- Turns the corner between a robot's elbow joint and its forearm tube; wires pass through.
- Datum: the joint's axis, and the seam plane where the fixed housing ends. Nothing may cross the seam.
- Joint output: a 97.95 mm spigot that ends 12.2 behind the seam. Eight radial M4 threads lie 6.4 behind it, the first at 22.5° from the forearm's direction. A 3 mm dowel stands at radius 44.5, in that direction.
- Forearm tube: 85 outside, 80 bore. Its axis crosses the joint's axis squarely, 58 behind the seam, and its end is 84 from the joint's axis. Six M3 screws, 12.5 from that end, the first 30° from the joint axis's direction.
- A rubber band, stretched on a 110 mm seat, must cover the M4 screws.
- Bending: up to 260 N m.
- Splashes and dust outside. 400 a year.

Two round interfaces at right angles with a hollow between them call for a casting. With one per robot I choose sand casting in A356 round an L-shaped core, which needs only a pattern and a core box. Both ends are then milled.

The barrel is 112 mm across with 5 mm walls and a rounded back. The neck is 85 mm, flush with the tube, and meets the barrel in a 6 mm blend.

The joint's side has a 98 mm socket, 11 mm deep, with eight countersunk holes under the band's seat. Its floor is a 7 mm thick land with an 81 mm opening. The dowel's hole in it is 3.1 mm, so it sets the angle and leaves centring to the spigot.

On the tube's side a 79.7 mm spigot reaches 25 mm into the bore, with room for glue, and carries the M3 threads. Its bore is 68 mm. At 260 N m, less its thread holes, it sees 260,000 / 21,500 = 12 MPa, little for a casting.

The part in FreeCAD (millimetres):

```python
"""Elbow."""

import math

import FreeCAD as App
import Part
from FreeCAD import Vector

ELBOW_SET = 58  # J3's seam to the forearm's middle
SEAM = 1.2  # between a housing and the socket that its output turns
BLEND = 6  # between barrel and branch
DOWEL_HOLE = 3.1

# The medium joint's socket
d = 116
branch_d, seat_d = d - 4, d - 6
socket_d, socket_depth = 98, 11
socket_floor = SEAM + socket_depth
dowel_r = socket_d / 2 - 4.5
ring_m, ring_count = 4, 8

# The forearm tube
tube_d, tube_wall = 85, 2.5
lap = 25  # over the spigot at each end
tube_m, tube_count = 3, 6
spigot_r = tube_d / 2 - tube_wall - 0.15  # room for the glue and for the raw bore's scatter

ELBOW_NECK = 84  # J3's axis to the forearm tube
ELBOW_BORE, ELBOW_WALL, SPIGOT_WALL = 68, 5, 6
CLEAR = 4.5  # for M4

X, Y, Z = Vector(1, 0, 0), Vector(0, 1, 0), Vector(0, 0, 1)


def radial(count, r, z):
    """Places round a cylinder that look outward, half a pitch off the x axis."""
    outward = App.Placement(X * r, App.Rotation(Y, 90))
    return [App.Placement(Z * z, App.Rotation(Z, (k + 0.5) * 360 / count)) * outward for k in range(count)]


def placed(shape, place):
    return shape.transformed(place.toMatrix())


def half_section(corners):
    """The face through corners (r, z). A third number chamfers that corner, or rounds it if negative."""
    points = [Vector(corner[0], 0, corner[1]) for corner in corners]
    turns = []  # start, end and edge of each corner
    for i, corner in enumerate(corners):
        p = points[i]
        if len(corner) == 2:
            turns.append((p, p, None))
            continue
        size = corner[2]
        before = (points[i - 1] - p).normalize()
        after = (points[(i + 1) % len(points)] - p).normalize()
        if size > 0:
            start, end = p + before * size, p + after * size
            edge = Part.makeLine(start, end)
        else:
            radius, half = -size, before.getAngle(after) / 2
            reach = radius / math.tan(half)
            start, end = p + before * reach, p + after * reach
            middle = p + (before + after).normalize() * (radius / math.sin(half) - radius)
            edge = Part.Arc(start, middle, end).toShape()
        turns.append((start, end, edge))
    edges = []
    for i, (start, end, edge) in enumerate(turns):
        edges.append(Part.makeLine(turns[i - 1][1], start))
        if edge:
            edges.append(edge)
    return Part.Face(Part.Wire(edges))


def turned(corners):
    return half_section(corners).revolve(Vector(0, 0, 0), Z, 360)


NECK = App.Placement(Vector(0, 0, -ELBOW_SET), App.Rotation(Y, 90))  # on the elbow: z along the forearm


def elbow_body(r, neck_r, blend, top, neck_end):
    """A round-backed barrel about z with a neck along x."""
    barrel = turned([(0, top), (r, top), (r, -ELBOW_SET - r - 13, -20), (0, -ELBOW_SET - r - 16)])
    barrel = barrel.rotated(Vector(0, 0, 0), Z, 180)
    neck = placed(Part.makeCylinder(neck_r, neck_end), NECK)
    body = barrel.fuse(neck).removeSplitter()
    if blend:
        # the seam between barrel and neck lies wholly on the +x side, short of the neck's end
        seam = [e for e in body.Edges if e.BoundBox.XMin > 20 and e.BoundBox.XMax < neck_end - 10]
        body = body.makeFillet(blend, seam)
    return body


def elbow_room(top, neck_end):
    room = elbow_body(branch_d / 2 - ELBOW_WALL, ELBOW_BORE / 2, 0, -socket_floor - 7, neck_end)
    return room.fuse(Part.makeCylinder(dowel_r - 4, top + 30, Vector(0, 0, -30))).removeSplitter()


def socket_cut():
    """Leaves the mouth that takes a spigot, from the band's seat over the end face to the socket's floor."""
    return turned([(d / 2 + 5, 5), (d / 2 + 5, -socket_floor),
                   (seat_d / 2, -socket_floor), (seat_d / 2, -SEAM),
                   (socket_d / 2, -SEAM, 0.5), (socket_d / 2, -socket_floor),
                   (0, -socket_floor), (0, 5)])


def socket_holes():
    # countersunk screw holes through the socket's wall
    r, sink_r = CLEAR / 2, (2.24 * ring_m + 0.4) / 2
    depth = (seat_d - socket_d) / 2 + 0.5
    screw = turned([(0, 0.5), (sink_r + 0.3, 0.5), (sink_r + 0.3, 0.3), (r, r - sink_r), (r, -depth), (0, -depth)])
    places = radial(ring_count, seat_d / 2, 0.3 - SEAM - socket_depth / 2)

    # reamed dowel hole in the socket's floor
    r, core = DOWEL_HOLE / 2, (DOWEL_HOLE - 0.2) / 2
    dowel = turned([(0, 0.5), (r, 0.5), (r, -3.5), (core, -3.5), (core, -4), (0, -4 - 0.6 * core)])
    return [placed(screw, place) for place in places] + [dowel.translated(Vector(dowel_r, 0, -socket_floor))]


def lap_holes():
    depth = SPIGOT_WALL + 0.5
    hole = Part.makeCylinder(tube_m / 2, depth + 0.5, Vector(0, 0, -depth))
    return [placed(hole, NECK * place) for place in radial(tube_count, spigot_r, ELBOW_NECK + lap / 2)]


elbow = elbow_body(branch_d / 2, tube_d / 2, BLEND, 0, ELBOW_NECK)
spigot = turned([(0, ELBOW_NECK), (spigot_r, ELBOW_NECK), (spigot_r, ELBOW_NECK + lap, 1), (0, ELBOW_NECK + lap)])
elbow = elbow.fuse(placed(spigot, NECK)).removeSplitter()
elbow = elbow.cut(elbow_room(0, ELBOW_NECK + lap))
elbow = elbow.cut(socket_cut())
for hole in socket_holes() + lap_holes():
    elbow = elbow.cut(hole)

result = elbow.removeSplitter()
Part.show(result)
```
